An optical encoder's glass disc has to be carried on the end of a motor shaft, true and at a set height. Heights count from the shaft's shoulder toward its end.
- Shaft tip: 6 mm across, 5.5 mm long, with an M3 thread in its end; the shoulder is 9 mm across.
- Disc: 26 mm outside, 11.6 mm bore, 1 mm thick. Its lower face lies at 0.2 mm, its upper face at 1.2 mm, within 0.03 mm.
- The disc is centred under a microscope before it is fixed.
- Light passes the disc between radius 8 and 12 mm.
- From 5.5 mm up, a lamp seat leaves only a radius of 6 mm free.
- A circuit board lies at 11.5 mm, with a central 12 mm hole. Through it the disc must be turned to any angle and then locked.
- Up to 4000 rpm, 10,000 a year.

Height and trueness decide this part. It is turned from C360 brass, with foot, bore and disc seat cut in one chucking so that they run true to each other.

The foot stands on the shaft's shoulder. The disc is bonded under a collar whose lower face is 1.2 mm up, the one length held to 0.03 mm. The spigot inside the disc is 11.5 mm for an 11.6 mm bore; this play lets the disc be centred while the glue is wet. The collar is 15 mm across and ends short of the light.

Above it a 9 mm neck passes the lamp seat and rises to 9.6 mm, close under the board. Two flats, 7 mm apart, take a tube spanner through the board's hole. One M3 screw down the middle clamps the hub at any angle. The 6 mm bore is 6 mm deep for a 5.5 mm tip, so the screw always presses the foot home.

The part in build123d (millimetres):

```python
"""Disc hub. One screw in the shaft's end clamps it on the shoulder, at any angle."""

from build123d import *

LEAD_IN = 0.5
CLEAR = {2: 2.3, 3: 3.4, 4: 4.5, 5: 5.5}  # clearance holes, by thread
TIP_D = 6
DISC_BORE = 11.6
DISC_HUB_D, DISC_HUB_L, DISC_HUB_STEP, DISC_HUB_COLLAR, DISC_HUB_NECK, DISC_HUB_BORE_L = 15, 9.6, 1.2, 1.4, 9, 6
HUB_FLATS = 7
HUB_FLATS_L = 3


def outline(*corners, plane=Plane.XY):
    """A closed outline; a third number rounds that corner."""
    with BuildSketch(plane) as sketch:
        with BuildLine():
            Polyline([c[:2] for c in corners], close=True)
        make_face()
        for c in corners:
            if len(c) == 3:
                fillet(sketch.vertices().sort_by_distance((*c[:2], 0))[0], c[2])
    return sketch.sketch


def section(*corners):
    """Half a section (radius, z) to revolve."""
    return outline(*corners, plane=Plane.XZ)


def hub_contour():
    """The outside, from the foot on the shaft's shoulder; the disc is centred on its seat under a microscope while the glue is wet."""
    seat, collar, neck, top = DISC_BORE / 2 - 0.05, DISC_HUB_D / 2, DISC_HUB_NECK / 2, DISC_HUB_STEP + DISC_HUB_COLLAR
    return [(seat - 0.3, 0), (seat, 0.3), (seat, DISC_HUB_STEP), (collar, DISC_HUB_STEP), (collar, top), (neck, top), (neck, DISC_HUB_L - LEAD_IN), (neck - LEAD_IN, DISC_HUB_L)]


bore, hole = TIP_D / 2, CLEAR[3] / 2
with BuildPart() as hub:
    revolve(section((bore + 0.3, 0), *hub_contour(), (hole, DISC_HUB_L), (hole, DISC_HUB_BORE_L), (bore, DISC_HUB_BORE_L), (bore, 0.3)), Axis.Z)
    with Locations((0, 0, DISC_HUB_L)):
        with PolarLocations(HUB_FLATS / 2, 2):
            Box(DISC_HUB_NECK, DISC_HUB_NECK, HUB_FLATS_L, align=(Align.MIN, Align.CENTER, Align.MAX), mode=Mode.SUBTRACT)

result = hub.part
```
